First wheel of a mileage counter: a worm turns it at up to 9 rpm, and it turns an arbor.

The worm is stainless steel, right-handed, single start, module 0.5, with a 6 mm pitch diameter and 7 mm outside. The ratio is 30:1. Its axis lies level, 10.6 mm from the wheel's upright axis; take its height as zero. The arbor has a knurled 5.04 mm seat that ends at +4 mm under a pinion 8.5 mm across. The wheel is pressed on from below. The arbor floats 0.3 mm up and down in all.

Another wheel sweeps past at +4.7 mm, a plate lies at -8 mm, and the frame's wall is 9.3 mm from the arbor's axis. Oil arrives along the worm; a little salt water does too. Loads are only the friction of the train. We need 600 a year.

Thirty teeth of module 0.5 give a 15 mm pitch circle and a 16 mm wheel, 1.3 mm clear of the frame. With the 6 mm worm the nominal distance is 10.5 mm, so the mesh has 0.1 mm in hand for errors.

I make it of phosphor bronze, which slides well on stainless steel. It is turned, then hobbed with its teeth slanted at the worm's lead angle, 4.8°.

The rim is 4 mm wide and centred on the worm. It is straight, not hollowed round the worm. A hollowed rim would have to stand at one exact height, and this arbor floats by 0.3 mm.

An 8 mm hub rises to +4 mm and stops against the pinion, under the wheel that sweeps above. It is smaller than the 13.75 mm root circle, so the hob clears it. The top of the 5 mm bore is chamfered.

The model, in FreeCAD:

```python
"""Worm wheel."""

from math import acos, atan, cos, degrees, pi, radians, sin, tan
import FreeCAD as App
import Part
from FreeCAD import Vector

EDGE = 0.2


class Gear:
    def __init__(self, module, teeth, shift, tip):
        self.module = module
        self.teeth = teeth
        self.shift = shift
        self.tip = tip


PRESSURE, BACKLASH = 20, 0.08
WORM_WHEEL = Gear(0.5, 30, 0, 16)
WORM_PITCH_D = 6
WORM_WHEEL_W = 4
LEAD_ANGLE = degrees(atan(WORM_WHEEL.module / WORM_PITCH_D))
HUB_D = 8
HIGH_PINION_Z = (4, 8.2)
SEAT_D = 5


def toothed(gear):
    """Involute outline with a tooth on +X."""
    pitch_r = gear.module * gear.teeth / 2
    base, root, tip = pitch_r * cos(radians(PRESSURE)), pitch_r + (gear.shift - 1.25) * gear.module, gear.tip / 2
    thickness = gear.module * (pi / 2 + 2 * gear.shift * tan(radians(PRESSURE))) - BACKLASH

    def involute(r):
        angle = acos(min(base / r, 1))
        return tan(angle) - angle

    def polar(r, angle):
        return Vector(r * cos(angle), r * sin(angle), 0)

    def flank(r, tooth, side):
        angle = 2 * pi * tooth / gear.teeth + side * (thickness / 2 / pitch_r + involute(pitch_r) - involute(r))
        return polar(r, angle)

    def spline(points):
        curve = Part.BSplineCurve()
        curve.interpolate(points)
        return curve.toShape()

    foot = max(base, root + 0.3 * gear.module)
    edges = []
    for tooth in range(gear.teeth):
        middle = 2 * pi * tooth / gear.teeth
        gap = middle + pi / gear.teeth
        rising = [flank(foot + (tip - foot) * f, tooth, -1) for f in (0, 0.1, 0.3, 0.6, 1)]
        falling = [flank(foot + (tip - foot) * f, tooth, 1) for f in (1, 0.6, 0.3, 0.1, 0)]
        edges += [
            spline(rising),
            Part.Arc(rising[-1], polar(tip, middle), falling[0]).toShape(),
            spline(falling),
            Part.Arc(falling[-1], polar(root, gap), flank(foot, (tooth + 1) % gear.teeth, -1)).toShape(),
        ]
    return Part.Wire(edges)


twist = degrees(WORM_WHEEL_W * tan(radians(LEAD_ANGLE)) / (WORM_WHEEL.module * WORM_WHEEL.teeth / 2))
spine = Part.Wire([Part.makeLine(Vector(0, 0, 0), Vector(0, 0, WORM_WHEEL_W))])
helix = Part.makeHelix(360 / twist * WORM_WHEEL_W, WORM_WHEEL_W, 1)
sweep = Part.BRepOffsetAPI.MakePipeShell(spine)
sweep.setAuxiliarySpine(helix, True, 0)
sweep.add(toothed(WORM_WHEEL))
sweep.build()
sweep.makeSolid()
wheel = sweep.shape()
wheel.rotate(Vector(0, 0, 0), Vector(0, 0, 1), -twist / 2)
wheel.translate(Vector(0, 0, -WORM_WHEEL_W / 2))
hub = Part.makeCylinder(HUB_D / 2, HIGH_PINION_Z[0])

seat = Part.makeCylinder(SEAT_D / 2, WORM_WHEEL_W + HIGH_PINION_Z[0], Vector(0, 0, -WORM_WHEEL_W))
countersink = Part.makeCone(SEAT_D / 2, SEAT_D / 2 + EDGE, EDGE, Vector(0, 0, HIGH_PINION_Z[0] - EDGE))

result = wheel.fuse(hub).cut(seat).cut(countersink)
Part.show(result)
```
